Fingers turn a needle valve on a gas regulator by this part. Heights are from the flat face of the valve's body.

- The needle ends in a 3.6 mm square from 13 to 22 mm, with its corners turned to 4.7 mm and a 0.7 mm chamfer at the tip. The part must stay on it without a screw.
- The needle moves outward by 1.5 mm in three turns, starting from the heights given here.
- Round the needle stands a gland: a hexagon 12 mm across flats up to 4 mm, then 9 mm round up to 11 mm. It should be hidden from the front.
- Neighbours leave room for 27 mm across.
- Wet fingers, with up to 1 N m when someone forces it shut.
- 20,000 a year, pushed on at final assembly.

Pushing on without a screw means that the hole itself has to grip. An ABS moulding needs draft in that hole anyway, so I use the draft as a wedge. The square hole is about 3.65 mm at its mouth and 3.49 mm at its end. It goes freely over the first 2.7 mm of the square and then tightens. That is a short lead-in, so a fitter has to line it up by hand.

The hole sits in a hub 8.5 mm thick, which starts at 13 mm, 2 mm above the gland. The skirt comes down to 4.5 mm, just clear of the gland's hexagon, and its 18.4 mm bore takes the gland's round part. From the front, the knob covers all of the gland. Walls are about 2 mm throughout, so that it cools evenly.

For wet fingers the grip is 22.4 mm wide, tapering to 21.6 mm, with eight ribs 0.8 mm high. Over the ribs it is 24 mm, inside the 27 allowed.

CAD program (FreeCAD, mm):

```python
"""Valve knob. Its square hole takes the needle freely at the mouth, and wedges on it further in."""

from math import radians, tan

import FreeCAD as App
import Part
from FreeCAD import Vector

DRAFT = 1
NEEDLE_TOP = 22
SQUARE_AF = 3.6
SQUARE_L = 9
SQUARE_TIGHT = 0.11
HANDLE_D, HANDLE_TOP_D, HANDLE_L, HANDLE_Z, HANDLE_RIBS, HANDLE_RIB, HANDLE_BORE = 22.4, 21.6, 19.5, 4.5, 8, (3.5, 0.8), 18.4
HANDLE_HUB = 8.5


def turned(bottom, top):
    """A solid about Z from (diameter, z) corners, closed along the axis."""
    (d1, z1), (d2, z2) = bottom, top
    return Part.makeCone(d1 / 2, d2 / 2, z2 - z1, Vector(0, 0, z1))


def taper(height):
    """What a diameter loses to draft over this height."""
    return 2 * height * tan(radians(DRAFT))


def rounded(length, width, radius, x, z):
    """A rounded rectangle centred on (x, 0) at height z."""
    dx, dy = length / 2 - radius, width / 2 - radius
    centres = [(x + dx, dy), (x - dx, dy), (x - dx, -dy), (x + dx, -dy)]
    arcs = [
        Part.makeCircle(radius, Vector(cx, cy, z), Vector(0, 0, 1), i * 90, (i + 1) * 90)
        for i, (cx, cy) in enumerate(centres)
    ]
    edges = []
    for arc, following in zip(arcs, arcs[1:] + arcs[:1]):
        edges += [arc, Part.makeLine(arc.Vertexes[-1].Point, following.Vertexes[0].Point)]
    return Part.Wire(edges)


def ribbed(d, top_d, length, count, rib):
    """A tapered grip with flat ribs along it."""
    grip = turned((d, 0), (top_d, length))
    one = Part.makeLoft(
        [
            rounded(2, rib[0], 0.5, d / 2 + rib[1] - 1, 0),
            rounded(2, rib[0] - taper(length), 0.5, top_d / 2 + rib[1] - 1, length),
        ],
        True,
    )
    ribs = [one.rotated(Vector(0, 0, 0), Vector(0, 0, 1), i * 360 / count) for i in range(count)]
    return grip.multiFuse(ribs).removeSplitter()


floor, hub = SQUARE_AF - SQUARE_TIGHT, NEEDLE_TOP - SQUARE_L
square = Part.makeLoft(
    [
        rounded(floor + taper(SQUARE_L) / 2, floor + taper(SQUARE_L) / 2, 0.2, 0, hub),
        rounded(floor, floor, 0.2, 0, NEEDLE_TOP),
    ],
    True,
)

knob = (
    ribbed(HANDLE_D, HANDLE_TOP_D, HANDLE_L, HANDLE_RIBS, HANDLE_RIB)
    .translated(Vector(0, 0, HANDLE_Z))
    .cut(turned((HANDLE_BORE, HANDLE_Z), (HANDLE_BORE - 1.5 * taper(HANDLE_L), NEEDLE_TOP)))
    .fuse(turned((HANDLE_HUB, hub), (HANDLE_HUB + taper(SQUARE_L), NEEDLE_TOP)))  # hub
    .removeSplitter()
)
inner_edges = [e for e in knob.Edges if all(abs(v.Z - NEEDLE_TOP) < 1e-5 for v in e.Vertexes)]
knob = knob.makeFillet(0.5, inner_edges)

result = knob.cut(square)
Part.show(result)
```
